Two of an indoor quadcopter's four rotors turn clockwise, seen from above, and push air down from below their motors. Design the propeller for them. Zero is the face where it seats under the motor; heights in mm, upward.

- A smooth shaft, 0.99 diameter, points down from 0 to −4. The propeller must hold on it at 2.5 mN m, and come off without pulling on the motor's bearings.
- The seat is 2.6 across. The motor's spinning bell, 10.5 diameter, starts at 0.3 and goes up; its end has cooling vents.
- A guard ring with a 42 bore starts at 0.9. Spokes pass overhead, at 3.0 near the ring.
- A battery tray lies at −3.1 under the disc's inner edge.
- About 0.1 N at 18,000 rpm in hover; design load 0.4 N.
- Frequent knocks.
- 100,000 a year.

Holding a smooth shaft by grip alone puts the hub under lasting stress, and the blades get knocked. Nylon PA6 stands both, and moulds well at this volume.

- Four blades on 40 mm leave 1 mm to the guard. Pitch is about 37 mm over the outer half.
- Blades thin from 0.8 mm to 0.6, with a 0.5 mm trailing edge, so that they still fill. With 0.1 N a blade at 14 mm radius, bending puts about 1.2 MPa on the root at the hub. That thrust takes about 36,000 rpm, twice the speed in hover, at which each 0.07 g blade pulls outward with about 13 N and adds 2.8 MPa. Nylon stands the 4 MPa together with ease.
- The hub is a cup with a 0.7 mm wall. It reaches 3.4 mm over the bell with 0.55 mm to spare, which brings the blades up beside the motor and shortens the overhang.
- The bore guides at 1.02 mm for 0.5 mm, then grips at 0.96 for 3.5. Its hold after the nylon has settled needs a test.
- Four 2.2 mm holes let the motor's air through. They also admit a puller's prongs, which push on the bell and spare the bearings.

The model, in build123d:

```python
"""Propeller CW."""

from build123d import *

PROP_D, BLADES = 40, 4
HUB_D, HUB_WALL, HUB_RIM, HUB_NOSE, HUB_BOSS_D = 13, 0.7, 3.7, -4, 3
HUB_NOSE_D, HUB_NOSE_T, HUB_SHOULDER = 6.8, 0.9, -1.2
HUB_VENT_D, HUB_VENT_PCD = 2.2, 7  # the motor's air passes here, and a puller's two prongs reach the bell, so that the motor's bearings carry no pull
PROP_BORE, PROP_GRIP, PROP_GRIP_L = 1.02, 0.96, 3.5  # the mouth guides; the rest of the bore grips the smooth shaft; its hold once the nylon has swollen and settled needs a test
BLADE = [
    (5.2, (2.4, 2.9), (-2.4, -0.4), 0.8),
    (8.2, (3.4, 3.0), (-3.3, -0.9), 0.7),
    (11.2, (4.0, 2.9), (-3.9, -1.0), 0.65),
    (14.2, (3.9, 2.7), (-4.1, -0.7), 0.6),
    (17.2, (3.1, 2.3), (-3.9, -0.1), 0.6),
    (20.2, (1.1, 1.9), (-2.8, 0.7), 0.6),
]
BLADE_CAMBER, BLADE_CREST = 0.05, 0.45  # height and place of the camber, in chords
BLADE_LEAD, BLADE_TRAIL = 0.9, 0.5  # the leading edge as a share of the thickness; the thinnest trailing edge that fills


def turned(points):
    """A body of revolution about z from its half section [(r, z), ...]."""
    with BuildPart() as body:
        with BuildSketch(Plane.XZ):
            Polygon(*points, align=None)
        revolve(axis=Axis.Z)
    return body.part


def blade_line(row, hand):
    """Leading edge, crest of the camber and trailing edge of one section; hand 1 turns anticlockwise."""
    x, (y0, z0), (y1, z1), _ = row
    lead, trail = Vector(x, hand * y0, z0), Vector(x, hand * y1, z1)
    return lead, lead + (trail - lead) * BLADE_CREST + Vector(0, 0, BLADE_CAMBER * (trail - lead).length), trail


def blade(hand):
    """A cambered aerofoil with a round nose, thinning toward its trailing edge and its tip."""
    sections = []
    for row in BLADE:
        points, along, thick = blade_line(row, hand), [0, BLADE_CREST, 1], (BLADE_LEAD * row[-1], row[-1], BLADE_TRAIL)
        camber = Edge.make_spline(list(points), parameters=along)
        halves = [Vector(0, 0, t / 2 / abs((camber % u).Y)) for t, u in zip(thick, along)]
        skins = [Edge.make_spline([point + half * s for point, half in zip(points, halves)], parameters=along) for s in (1, -1)]
        ends = [Edge.make_three_point_arc(points[k] + halves[k] * s, points[k] - Vector(0, hand * s * 0.45 * thick[k], 0), points[k] - halves[k] * s) for k, s in ((2, 1), (0, -1))]
        sections.append(Face(Wire([skins[0], ends[0], skins[1], ends[1]])))
    with BuildPart() as body:
        loft(sections)
        Cylinder(PROP_D / 2, 4 * HUB_RIM, rotation=(0, 0, 180), mode=Mode.INTERSECT)
    return body.part


def hub_room():
    """The cup that reaches over the bell, round the boss that grips the shaft."""
    r, boss, floor = HUB_D / 2 - HUB_WALL, HUB_BOSS_D / 2, HUB_NOSE + HUB_NOSE_T
    return turned([(0, HUB_RIM + 1), (r + 0.12, HUB_RIM + 1), (r, HUB_SHOULDER + 0.9), (r - 0.3, HUB_SHOULDER + 0.1), (HUB_NOSE_D / 2 - 0.1, floor), (boss + 0.05, floor), (boss, 0), (0, 0)])


hand = -1

r = HUB_D / 2
with BuildPart() as prop:
    with BuildSketch(Plane.XZ) as section:
        Polygon((0, HUB_NOSE), (HUB_NOSE_D / 2, HUB_NOSE), (r, HUB_SHOULDER), (r + 0.08, HUB_RIM), (0, HUB_RIM), align=None)
        fillet([v for v in section.vertices() if v.X > 1 and v.Y < 0], 1.8)
    revolve(axis=Axis.Z)
    add([Rot(0, 0, k * 360 / BLADES) * blade(hand) for k in range(BLADES)])
    add(hub_room(), mode=Mode.SUBTRACT)
    with PolarLocations(HUB_VENT_PCD / 2, BLADES, start_angle=180 / BLADES):
        Cylinder(HUB_VENT_D / 2, -2 * HUB_NOSE, mode=Mode.SUBTRACT)
    Hole(PROP_GRIP / 2)
    CounterSinkHole(PROP_BORE / 2, PROP_BORE / 2 + 0.15, -HUB_NOSE - PROP_GRIP_L, 60)

result = prop.part
```
